This closes one end of a galvanised square tube that holds 0.85 bar of vacuum: 70 mm outside with 6 mm corners, 64 mm inside. A 20 mm wide bar crosses the mouth 9 mm in, with an M8 stud at its centre whose domed nut draws the part on over a bonded seal, and a 3 mm rubber gasket on the tube's end must finish 2.4 mm thick however hard the nut is tightened. One corner of the tube is lowest at every tilt and needs a G1/4 drain there. Build 300 a year for wet, dusty stone yards.

The gasket must not depend on the fitter's wrench, so the cap needs a hard stop. An 18 mm post reaches 9 mm into the tube and lands on the bar. The rim then stands exactly 2.4 mm off the tube.

The rim matches the tube, 70 mm square and 6 mm thick. Behind it a 62.5 mm spigot enters the mouth by 4 mm. It keeps the cap from turning, with 0.75 mm play each side, enough for the zinc layer. The spigot also deepens the drain: the G1/4 thread runs through 12.4 mm of metal, 23 mm off both centrelines and clear of the bar. The stud centres the cap in an 8.4 mm hole, with 0.2 mm play each side. That hole opens into the vacuum, so the bonded seal and the domed nut must close it.

Vacuum presses the cap on with only 350 N, so strength is no issue. I mill it from 6061, which cuts fast and needs no coating. All steps are cut from one side on a foot that is faced off afterwards.

The part in build123d (millimetres):

```python
"""Beam cap. The tube's end is at z = 0."""

from math import radians, tan
from build123d import *

Z = Vector(0, 0, 1)
LOW = (Align.CENTER, Align.CENTER, Align.MIN)
G14 = (13.16, 1.337, 11.8)
REAM_SHORT = 0.6  # a reamer stops so far above the drill's cone
BEAM_W = 70
BEAM_R = 6
END_CAP_T, END_SPIGOT_W, END_SPIGOT_R, END_SPIGOT_IN, END_POST_D = 6, 62.5, 3.5, 4, 18
GASKET_GAP = 2.4
CAP_BAR_IN = 9
DRAIN_AT = (-23, -23)


def rounded(corners):
    """A polygon; a third number rounds that corner."""
    with BuildSketch() as sketch:
        Polygon(*[c[:2] for c in corners], align=None)
        for x, y, r in (c for c in corners if len(c) == 3):
            fillet(sketch.vertices().sort_by_distance((x, y, 0))[0], r)
    return sketch.sketch


def section(points):
    """Half a section (radius, z), to revolve about Z."""
    return Plane.XZ * rounded(points)


def hole(at, along, d, depth, **more):
    return dict(at=tuple(at), along=tuple(along), d=d, depth=depth, **more)


def tapped(at, along, thread, length, depth, **more):
    return hole(at, along, thread[2], depth, tap=thread[0], pitch=thread[1], tap_depth=length, **more)


def drill(holes):
    """Cuts drilled, reamed, tapped and countersunk holes; a depth is that of the full diameter, and the drill's point lies beyond."""
    for h in holes:
        r, depth = h["d"] / 2, h["depth"]
        mouth = [(r, 0)]
        if "ream" in h:
            mouth = [(h["ream"] / 2, 0), (h["ream"] / 2, depth - REAM_SHORT), (r, depth - REAM_SHORT)]
        if "tap" in h:
            mouth = [(h["tap"] / 2, 0), (h["tap"] / 2, h["tap_depth"]), (r, h["tap_depth"])]
        if "countersink" in h:
            mouth = [(h["countersink"] / 2, 0), (mouth[0][0], h["countersink"] / 2 - mouth[0][0]), *mouth[1:]]
        place = Plane(h["at"], z_dir=h["along"]).location
        revolve(place * section([(0, 0), *mouth, (r, depth), (0, depth + r / tan(radians(59)))]), Axis(h["at"], h["along"]), mode=Mode.SUBTRACT)


def rod(at, along, d, length, mode=Mode.ADD):
    with Locations(Plane(at, z_dir=along)):
        Cylinder(d / 2, length, align=LOW, mode=mode)


END_CAP_FACE = GASKET_GAP + END_CAP_T
END_CAP_HOLES = [hole((0, 0, END_CAP_FACE), -Z, 8.4, END_CAP_FACE + CAP_BAR_IN + 1),
                 tapped((*DRAIN_AT, END_CAP_FACE), -Z, G14, END_CAP_FACE + END_SPIGOT_IN + 3, END_CAP_FACE + END_SPIGOT_IN + 6)]


def end_outline(z):
    with BuildSketch(Plane.XY.offset(z)) as sketch:
        RectangleRounded(BEAM_W, BEAM_W, BEAM_R)
    return sketch.sketch


def spigot_outline(z):
    with BuildSketch(Plane.XY.offset(z)) as sketch:
        RectangleRounded(END_SPIGOT_W, END_SPIGOT_W, END_SPIGOT_R)
    return sketch.sketch


with BuildPart() as cap:
    extrude(end_outline(GASKET_GAP), END_CAP_T)
    extrude(spigot_outline(-END_SPIGOT_IN), END_SPIGOT_IN + GASKET_GAP)
    chamfer(cap.edges().group_by(Axis.Z)[0], 0.5)
    rod((0, 0, 0), -Z, END_POST_D, CAP_BAR_IN)
    drill(END_CAP_HOLES)

result = cap.part
```
